Paraffin at 50 to 75 °C falls from a tank and must turn forward into a solenoid valve with a 4 mm seat, through a tube kept warm by a heating strip 6 mm wide taped along it. Take as datum the point where the tank outlet's vertical axis crosses the valve's horizontal one: the outlet's compression fitting ends 50.5 mm above it, the valve's begins 71 mm in front, and both take 5/16 inch (7.94 mm) tube 10 mm deep. The edge of a steel rail crosses 15 mm in front of the datum and 15.5 mm above it; the head is at most 1.6 kPa, and the yearly quantity is 2,000.

One bend joins the two axes, so no joint is needed between the fittings. The tube is stainless 304, which wax doesn't attack, bent on a tube bender.

- **Bore.** A 0.9 mm wall leaves 7.94 - 1.8 = 6.1 mm inside. That is wider than the valve's 4 mm seat, so the tube isn't what limits the flow under so small a head.
- **Bend.** The radius is 24 mm, three tube diameters, which a bender makes without flattening the tube much. The heating strip follows it without a kink, and the rail's edge stays 7.6 mm from the tube.
- **Ends.** To their ends the legs measure 50.5 + 10 = 60.5 mm and 71 + 10 = 81 mm from the datum. Beyond the fittings, 26.5 and 47 mm remain straight, so the compression rings close on round tube and the nuts can slide back.

CAD program (CadQuery, mm):

```python
"""Drop tube."""

import cadquery as cq

TANK = dict(size=(456, 128, 84), corner=28, floor=10, t=1.9, flange=(513, 154, 6))  # 4.8 L to the rim
TANK_Z = 368
UNION_L = 18
TUBE_D, TUBE_WALL, TUBE_R, TUBE_Z, SOCKET = 7.938, 0.9, 24, 189.5, 10  # 5/16 inch tube
VALVE_Y = 215
VALVE_L = 60
OUTLET_Y = 114
OUTLET_L = 26
OUTLET_Z = TANK_Z - TANK["size"][2]
DROP = OUTLET_Z - OUTLET_L - UNION_L + SOCKET - TUBE_Z
RUN = VALVE_Y - VALVE_L / 2 + SOCKET - OUTLET_Y

path = (
    cq.Workplane("YZ")
    .moveTo(0, DROP)
    .lineTo(0, TUBE_R)
    .tangentArcPoint((TUBE_R, 0), relative=False)
    .lineTo(RUN, 0)
)

result = (
    cq.Workplane("XY", origin=(0, 0, DROP))
    .circle(TUBE_D / 2)
    .circle(TUBE_D / 2 - TUBE_WALL)
    .sweep(path)
)
```
